- Outer bearing of a rotating brush under a pool robot. It fits in the geared end of the brush's tubular core.
- 40,000 a year.
- Datum: the core's end face, depths measured inward.
- Core: socket 26.6 mm across and 8 mm deep. A ring bead, 0.3 mm high, runs round it at 1.1 to 1.5 mm depth, ramped on both sides.
- Axle: fixed, stainless, 8 mm.
- A fixed boss, 12.8 mm across, faces the core 0.6 mm outside the datum and takes the outward end thrust.
- The robot's side wall faces the inner side of the gear's teeth, 0.5 mm away, at 8.5 mm depth.
- 111 rpm both ways; the gear's teeth press sideways with up to about 110 N at stall.
- Chlorinated water with sand, no grease. The hollow core must fill with water and keep no air.
- Fitted once, by hand.

A plain acetal bearing on stainless steel runs happily in water, so no grease or ball bearing is needed. The bore is 8.2 mm, 0.2 of play. Over its full 8.3 mm length, 110 N gives 110 / (8 × 8.3) = 1.7 MPa.

It is moulded as a 2.5 mm disc with two rings behind it, one round the axle and one in the core's socket. That keeps the walls even where a solid plug would sink. The outer ring has a tapered leading edge, passes the core's bead and clicks in behind it, so no screw or glue is needed. It overlaps the bead by 0.32 mm all round and both rings are stiff, so the click takes roughly 400 N: a hand lever press, not thumbs.

A raised land of 0.3 mm round the bore meets the fixed boss, so the gear's teeth never rub on their outer side. Inward the bush gives no stop: after 0.5 mm the teeth rub on the robot's side wall. Three 3 mm holes through the disc let the air out of the core.

CAD program (build123d, mm):

```python
"""Brush bush. z = 0 is its inner end; Z points outward, and the core's end face (the datum) lies at z = 8."""

from math import cos, radians, sin, tan
from build123d import *

WALL = 2.5
FIT_DRAFT = 0.6
FACE_WIDTH = 8
THRUST = 0.3  # hubs stand proud of the teeth
AXLE_D = 8
BLEED = 3


def outline(points):
    """A flat face through corners (x, y), or (x, y, radius) where they are rounded."""
    area = sum(a[0] * b[1] - b[0] * a[1] for a, b in zip(points, points[1:] + points[:1]))
    face = Face(Wire.make_polygon([p[:2] for p in (points if area > 0 else points[::-1])]))
    for x, y, radius in (p for p in points if len(p) == 3):
        face = face.fillet_2d(radius, [face.vertices().sort_by_distance((x, y, 0))[0]])
    return face


def section(points):
    """The same, upright in the XZ plane."""
    return Plane.XZ * outline(points)


def cone(d, z0, z1, at=(0, 0), draft=FIT_DRAFT):
    """A round of d at z0 that narrows toward z1; with a negative draft it widens."""
    height, plane = abs(z1 - z0), Plane((*at, z0), x_dir=(1, 0, 0), z_dir=(0, 0, z1 - z0))
    return Solid.make_cone(d / 2, d / 2 - height * tan(radians(draft)), height, plane) if draft else Solid.make_cylinder(d / 2, height, plane)


def rod(d, z0, z1, at=(0, 0)):
    return cone(d, z0, z1, at, 0)


def polar(r, angle):
    return (r * cos(angle), r * sin(angle))


BUSH_R, BUSH_BEAD, BUSH_RAMP = 13.3, (0.3, 1.5), 0.6  # the bush clicks in behind a bead, which is ramped both ways to strip off its mould
BRUSH_BORE = AXLE_D + 0.2
BRUSH_BLEEDS = [polar(8.7, radians(a)) for a in (60, 180, 300)]  # centres of the air holes in the disc

bore, r, top = BRUSH_BORE / 2, BUSH_R + 0.02, FACE_WIDTH
neck, step = BUSH_R - BUSH_BEAD[0] - 0.1, top - BUSH_BEAD[1] - 0.1
with BuildPart() as bush:
    revolve(section([(bore, 0), (bore + 2.2, 0), (bore + 2.3, top - WALL), (r - 2.3, top - WALL), (r - 2.2, 0), (r - 0.3, 0), (r, 0.6),
                     (r, step - BUSH_RAMP), (neck, step + 0.2), (neck, top), (10, top), (10, top + THRUST), (bore, top + THRUST)]), Axis.Z)
    add([rod(BLEED, top - WALL, top + THRUST, at) for at in BRUSH_BLEEDS], mode=Mode.SUBTRACT)

result = bush.part
```
